Each of six holders in a vacuum coater's sensor carries one 14 × 0.3 mm quartz crystal, shows the source an 8 mm spot of it and earths its front; 1,200 are needed a year. With heights from the wheel's underside, the holder goes up into an 18 mm pocket 5.5 mm deep, whose roof has a 13 mm opening, past a canted coil spring centred at 1.9 mm that reaches in to 17.2 mm diameter with the holder home and to 16.7 mm when free; the crystal's front lies at 1.1 mm, a 14.7 mm ceramic disc fills 1.7 to 3.7 mm, and a 0.6 mm wire ring above it needs 15.9 mm. Gloved users push the holder in through a 20.9 mm window and pull it out with spreading tweezers (about 11 N and 16 N, to be tested), a fixed base lies 1.5 mm below the wheel, and the crystal must stay under 100 °C with 1.1 W arriving, in 1e-7 mbar.

Gloved hands must push the holder in and pull it out, so it has to latch, release and conduct without any screw. It is turned from 304, 17.9 mm across: 0.05 mm a side in the pocket and 1.5 mm a side in the window.

A round groove 0.45 mm deep is centred at 1.4 mm, lower than the spring. The spring therefore bears on the groove's upper flank and draws the holder against the pocket's roof, while carrying current and heat. A tapered nose, 0.5 mm by 1.4 mm, spreads the spring on the way in.

The holder stands 0.9 mm out of the wheel and clears the base by 0.6 mm. That gives depth for a 13 mm mouth with a 14.4 mm undercut, which the tweezers grip.

Inside, a 14.2 mm seat centres the crystal on a floor 0.7 mm thick. The bore widens to 15 mm at 1.7 mm, so the ceramic disc rests on a ledge and not on the quartz. A 0.7 mm groove takes the wire ring.

CAD program (OpenSCAD, mm):

```openscad
// Holder.

$fn = 96;
eps = 0.01;

APERTURE = 8;
CRYSTAL_SEAT = 14.2;
POCKET_D = 18;
HOLDER_D = POCKET_D - 0.1;
HOLDER_H = 5.5;
HOLDER_PROUD = 0.9;
HOLDER_FLOOR = 1.1;
LEAD_IN = [0.5, 1.4];
LATCH_R = 2;
LATCH_DEPTH = 0.45;
LATCH_Z = 1.4;  // the pocket spring bears on this groove's upper flank and draws the holder home
MOUTH_D = 13;
TOOL_GROOVE_D = 14.4;
TOOL_GROOVE_Z = -0.3;
GROOVE_W = 0.7;  // width of the tweezers' undercut and of the wire ring's groove
CUP_BORE = 15;
LEDGE_Z = 1.7;
KEEP_H = 2;
KEEP_TOP = LEDGE_Z + KEEP_H;
SNAP_GROOVE_D = 15.9;

module rod(d, z0, z1) {
    taper(d, d, z0, z1);
}

module taper(d0, d1, z0, z1) {
    translate([0, 0, z0])
        cylinder(d1 = d0, d2 = d1, h = z1 - z0);
}

module latch_groove() {
    translate([0, 0, LATCH_Z])
        rotate_extrude()
            translate([HOLDER_D / 2 - LATCH_DEPTH + LATCH_R, 0])
                circle(LATCH_R);
}

module holder() {
    difference() {
        hull() {
            rod(HOLDER_D, -HOLDER_PROUD, HOLDER_H - LEAD_IN[1]);
            taper(HOLDER_D, HOLDER_D - 2 * LEAD_IN[0], HOLDER_H - LEAD_IN[1], HOLDER_H);
        }
        latch_groove();
        rod(APERTURE, 0, HOLDER_FLOOR + eps);
        rod(CRYSTAL_SEAT, HOLDER_FLOOR, HOLDER_H + eps);
        rod(CUP_BORE, LEDGE_Z, HOLDER_H + eps);
        rod(SNAP_GROOVE_D, KEEP_TOP, KEEP_TOP + GROOVE_W);
        rod(MOUTH_D, -HOLDER_PROUD - eps, TOOL_GROOVE_Z + eps);
        rod(TOOL_GROOVE_D, TOOL_GROOVE_Z, TOOL_GROOVE_Z + GROOVE_W);
    }
}

holder();
```
